- Takes the force of two nested springs in a balancer barrel and passes it to a pull rod.
- Datum: the rod's shoulder, 30 mm across. Beyond it the rod continues as M20.
- A self-locking nut, 30 mm across flats and 20 mm high, clamps the piston on the rod.
- Springs press from the shoulder's side on a plane 21 mm beyond the shoulder. The outer one is 134 mm outside, of 16 mm wire. The inner one, 96 mm outside, stands on a plastic guide.
- The guide is a tube of about 66 mm bore round the rod, and needs centring.
- Barrel: 144 mm rough cast bore, which the piston must not touch.
- At the end of travel a closed plate stands 16.5 mm behind the spring plane. Nothing may reach it, the nut included.
- Force: up to 12.5 kN, varying with each cycle; greased.
- 800 a year, two per robot.

The end plate leaves 16.5 mm behind the springs, less than the nut's height. I therefore dish the piston: the nut clamps a 14 mm web well forward of the spring flange and sits in a recess 46 mm wide and 21 mm deep. The flange is 14 mm thick, so it clears the plate by 2.5 mm and nothing stands out behind it.

The 63 mm hub that holds the nut also centres the guide, with about 1.5 mm of play all round. The flange is 134 mm across, as wide as the outer spring, and clears the cast bore by 5 mm.

Treated as a simple overhang from the hub, the flange carries about 270 N m round 198 mm of circumference, or some 40 MPa. C45 is ample. The piece is turned from bar and blackened. Hub, spring seat and the 20.5 mm hole come from one chucking.

CAD program (CadQuery, mm):

```python
"""Piston."""

import cadquery as cq

ROD_THREAD = 20
PISTON, PISTON_THICK, PISTON_HUB, PISTON_DISH = 134, 14, 63, 21  # dished round its nut


def piston_profile():
    """Z = 0 is the rod's shoulder. The hub centres the guide, and the springs' seat lies round the nut."""
    hole, recess, back = ROD_THREAD + 0.5, PISTON_HUB - 17, PISTON_DISH + PISTON_THICK
    return [(hole, 0), (PISTON_HUB - 3, 0), (PISTON_HUB, 1.5), (PISTON_HUB, PISTON_DISH), (PISTON - 2, PISTON_DISH), (PISTON, PISTON_DISH + 1), (PISTON, back - 1), (PISTON - 2, back),
            (recess + 2, back), (recess, back - 1), (recess, PISTON_THICK), (hole, PISTON_THICK)]


profile = piston_profile()

result = (
    cq.Workplane("XZ")
    .polyline([(d / 2, z) for d, z in profile])
    .close()
    .revolve(360, (0, 0), (0, 1))
)
```
